Near the top of a loader's lifting ram, four cables and hoses of up to 10 mm arrive in a hanging energy chain and must go on into the hollow ram. Design the arm that holds the chain's moving end and leads the lines inside. From the ram's axis, the chain's centre is 385 mm to the right. Its end bracket is 66 mm wide and 50 mm high, lies in the plane of the ram's front face, and takes two M5 screws 44 mm apart. The ram is 250 mm square, with a 50 mm hole in its front face, 25 mm right of the axis. The arm travels 900 mm with the ram, behind a cover 83 mm ahead of the ram's face. The chain weighs a few kilograms; 40 arms a year.

Strength hardly matters here; a clear path for the lines does. A hollow arm can be bracket and duct in one, so it is S235 tube, 70 x 70 x 5 mm, sawn to 442 mm and welded to the ram's front.

The tube starts 20 mm left of the ram's axis and ends 422 mm right of it, just past the chain's bracket. A 50 mm hole in its back meets the hole in the ram, and another in its underside, over the chain, lets the lines in. Both take a standard rubber bush. Two M5 threads in the back wall hold the bracket.

At 70 mm deep, the arm passes behind the cover with 13 mm to spare. Both ends stay open for plugs, because lines can't be pushed round two corners unseen: a fitter reaches in from the ends.

The model, in build123d:

```python
"""Chain arm. Carries the energy chain, and leads its lines into the ram.
Drawn along z, which points right, from the tube's left end, 20 mm left of the ram's axis; +x is the back, toward the ram, and +y is up."""

import math
from collections import namedtuple
from build123d import *

BOTH = (-1, 1)
Section = namedtuple("Section", "kind w h wall", defaults=(0, 0))
Bore = namedtuple("Bore", "at along d depth kind pitch sink", defaults=("plain", 0, 0))
DUCT_TUBE = Section("box", 70, 70, 5)
LINK = 50
TONGUE_SCREW = 22
Z_CHAIN_X = 385
DUCT_X = (-20, 422)
DUCT_HOLE_X = 25


def rect(x0, x1, y0, y1, r=0):
    with BuildSketch() as sketch:
        with Locations(((x0 + x1) / 2, (y0 + y1) / 2)):
            RectangleRounded(x1 - x0, y1 - y0, r) if r else Rectangle(x1 - x0, y1 - y0)
    return sketch.sketch


def centred(w, h, r=0):
    return rect(-w / 2, w / 2, -h / 2, h / 2, r)


def poly(*corners):
    with BuildSketch() as sketch:
        Polygon(*corners, align=None)
    return sketch.sketch


def discs(d, centres=((0, 0),)):
    with BuildSketch() as sketch:
        with Locations(*centres):
            Circle(d / 2)
    return sketch.sketch


def section_sketch(s):
    """Stock section; a hollow one has corners of two walls' radius (EN 10219)."""
    if s.kind == "box":
        return centred(s.w, s.h, 2 * s.wall) - centred(s.w - 2 * s.wall, s.h - 2 * s.wall, s.wall)
    if s.kind == "angle":
        return poly((0, 0), (s.w, 0), (s.w, s.wall), (s.wall, s.wall), (s.wall, s.h), (0, s.h))
    return discs(s.w) if s.kind == "round" else centred(s.w, s.h)


def layer(sketch, z0, z1, mode=Mode.ADD, plane=Plane.XY):
    extrude(plane.offset(z0) * sketch, z1 - z0, dir=plane.z_dir, mode=mode)


def drill(holes):
    cutters = [Solid.make_cylinder(h.d / 2, h.depth, Plane(h.at, z_dir=h.along)) for h in holes]
    cones = [Solid.make_cone(h.sink / 2, 0, h.sink / 2, Plane(h.at, z_dir=h.along)) for h in holes if h.sink]
    cones += [Solid.make_cone(h.d / 2, 0, 0.3 * h.d, Plane(h.at, z_dir=h.along).offset(h.depth)) for h in holes if h.kind == "blind"]
    for tools in (cutters, cones):
        if tools:
            add(tools, mode=Mode.SUBTRACT)


def in_face(s, face, d, spots, kind="plain", depth=None, sink=0):
    """Holes in one face of a section at (across, along) spots: through the wall of a tube, or through a bar."""
    nx, ny = {"+x": (1, 0), "-x": (-1, 0), "+y": (0, 1), "-y": (0, -1)}[face]
    depth = depth or (s.wall + 1 if s.wall else s.w if nx else s.h)
    return [Bore((nx * s.w / 2, a, z) if nx else (a, ny * s.h / 2, z), (-nx, -ny, 0), d, depth, kind, 0, sink) for a, z in spots]


def with_stock(builder, **stock):
    """The finished piece, with the stock and hole list that its programs are written from."""
    piece = builder.part
    piece.stock = stock
    return piece


def sawn(section, length, holes=(), bevels=None):
    """A length of stock along z, drilled; bevels slant its two ends."""
    with BuildPart() as bar:
        if bevels:
            start, end = (math.tan(math.radians(b)) for b in bevels)
            layer(section_sketch(section), -section.h, length + section.h)
            split(bisect_by=Plane((0, 0, 0), z_dir=(0, -start, 1)), keep=Keep.TOP)
            split(bisect_by=Plane((0, 0, length), z_dir=(0, -end, 1)), keep=Keep.BOTTOM)
        else:
            layer(section_sketch(section), 0, length)
        drill(holes)
    return with_stock(bar, section=section, length=length, holes=list(holes), bevels=bevels)


start, end = DUCT_X

result = sawn(DUCT_TUBE, end - start, in_face(DUCT_TUBE, "+x", 50, [(0, DUCT_HOLE_X - start)]) + in_face(DUCT_TUBE, "-y", 50, [(0, Z_CHAIN_X - start)])
            + in_face(DUCT_TUBE, "+x", 5, [((LINK - DUCT_TUBE.h) / 2, Z_CHAIN_X - start + s * TONGUE_SCREW) for s in BOTH], "tap"))
```
